We need the upper deck of a small robot arm's base, 50 a year. Datum: the arm's upright axis, x to the front.

- A steel post, 18 mm thick, rises through the deck at the datum. Its 40 mm flange is clamped from below by four M4 bolts on a 31 mm circle, at 45° to x. It brings up to 5 N m of tilt.
- Leg pivots, M5: x -168 and 62, y ±42. Sleeves there hold a lower deck 20 mm below.
- Motor pedestal, four M3 into a block beneath: x -159.5 and -106.5, y ±26.5.
- A stop pad on top, held by two M3 at x -30, y ±12. Nobody can reach a nut there.
- A cable bush, 8 mm, at x -167.5, y 0.

The base may be 320 mm long and 120 wide. Dry indoor use.

The deck has to tie post, legs and motor together without creeping under the bolts, so it is metal: 4 mm 5052 sheet, laser-cut, then anodised. At 50 a year a cut profile needs no tooling.

The arm turns, so the 5 N m tilt can come from any side. It is worst across a diagonal, where it puts about 5 / 0.031 = 161 N on one post bolt, and the flange spreads it over 40 mm of plate. Four millimetres also gives the stop pad's two M3 threads eight turns, so no nut is needed below.

The plate is 274 x 100 mm with arched ends. At y ±42 the M5 holes keep 5 mm of metal to the long edges. Bolts pass through clearance holes of 5.5, 4.5 and 3.4 mm. The post's hole is 18.4 mm. That leaves the neck 0.2 mm a side, less than the bolts' 0.25 mm, so the hole places the post and the bolts only clamp it. The 8 mm hole takes the cable bush as a press fit.

The model, in FreeCAD:

```python
"""Top plate."""

import math
import FreeCAD as App
import Part
from FreeCAD import Vector

PLAY = 0.2  # round the post's neck, a side
CLEAR = {2: 2.4, 2.5: 2.9, 3: 3.4, 4: 4.5, 5: 5.5}  # clearance holes, ISO 273 medium


class Drive:
    """One belt stage: a printed pulley at the origin, a bought pinion on +x, and an endless belt that is taut round both."""

    def __init__(self, pitch, teeth, pinion_teeth, loop):
        self.r1, self.r2 = (n * pitch / (2 * math.pi) for n in (teeth, pinion_teeth))
        self.centres = loop * pitch / 2
        for _ in range(40):
            self.centres -= (self.belt_length() - loop * pitch) / 2

    def belt_length(self):
        lean = math.asin((self.r1 - self.r2) / self.centres)
        runs = 2 * self.centres * math.cos(lean)
        wraps = self.r1 * (math.pi + 2 * lean) + self.r2 * (math.pi - 2 * lean)
        return runs + wraps


BASE_DRIVE = Drive(3, 96, 20, 150)
PLATE_T = 4
PLATE_X, PLATE_L, PLATE_W, PLATE_ARCH = -53, 243, 100, 15.5  # middle, straight side, width, rise of the arched ends
PIVOT_DX, PIVOT_Y = 115, 42
PLATE_BUSH_D = 8
POST_NECK_D = 18
POST_BOLT_R = 15.5
BASE_MOTOR_X = -BASE_DRIVE.centres
DUCT_X = -34.5
LUG = 26.5


def polar(r, degrees, centre=(0, 0)):
    return centre[0] + r * math.cos(math.radians(degrees)), centre[1] + r * math.sin(math.radians(degrees))


def square(half, centre=(0, 0)):
    return [(centre[0] + a * half, centre[1] + b * half) for a in (-1, 1) for b in (-1, 1)]


def circle_of(count, r, start, centre=(0, 0)):
    return [polar(r, start + k * 360 / count, centre) for k in range(count)]


PIVOTS = [(PLATE_X + end * PIVOT_DX, hand * PIVOT_Y) for end in (-1, 1) for hand in (-1, 1)]
LUGS = square(LUG, (BASE_MOTOR_X, 0))
POST_BOLTS = circle_of(4, POST_BOLT_R, 45)
PAD_SCREWS = [(-30, -12), (-30, 12)]


def holes(points, d):
    return [Part.makeCylinder(d / 2, PLATE_T, Vector(x, y, 0)) for x, y in points]


def arched(half):
    """The plates' outline."""
    x0, x1 = PLATE_X - PLATE_L / 2, PLATE_X + PLATE_L / 2
    a, b = Vector(x0, -half, 0), Vector(x1, -half, 0)
    c, d = Vector(x1, half, 0), Vector(x0, half, 0)
    return Part.Face(Part.Wire([
        Part.LineSegment(a, b).toShape(),
        Part.Arc(b, Vector(x1 + PLATE_ARCH, 0, 0), c).toShape(),
        Part.LineSegment(c, d).toShape(),
        Part.Arc(d, Vector(x0 - PLATE_ARCH, 0, 0), a).toShape(),
    ]))


plate = arched(PLATE_W / 2).extrude(Vector(0, 0, PLATE_T))
cutters = []
for points, d in ((PIVOTS, 5), (POST_BOLTS, 4), (LUGS, 3)):
    cutters += holes(points, CLEAR[d])
cutters += holes([(0, 0)], POST_NECK_D + 2 * PLAY)
cutters += holes(PAD_SCREWS, 3)  # tapped M3
cutters += holes([(BASE_MOTOR_X + DUCT_X, 0)], PLATE_BUSH_D)  # for the base motor's cable
plate = plate.cut(cutters)

result = plate
Part.show(result)
```
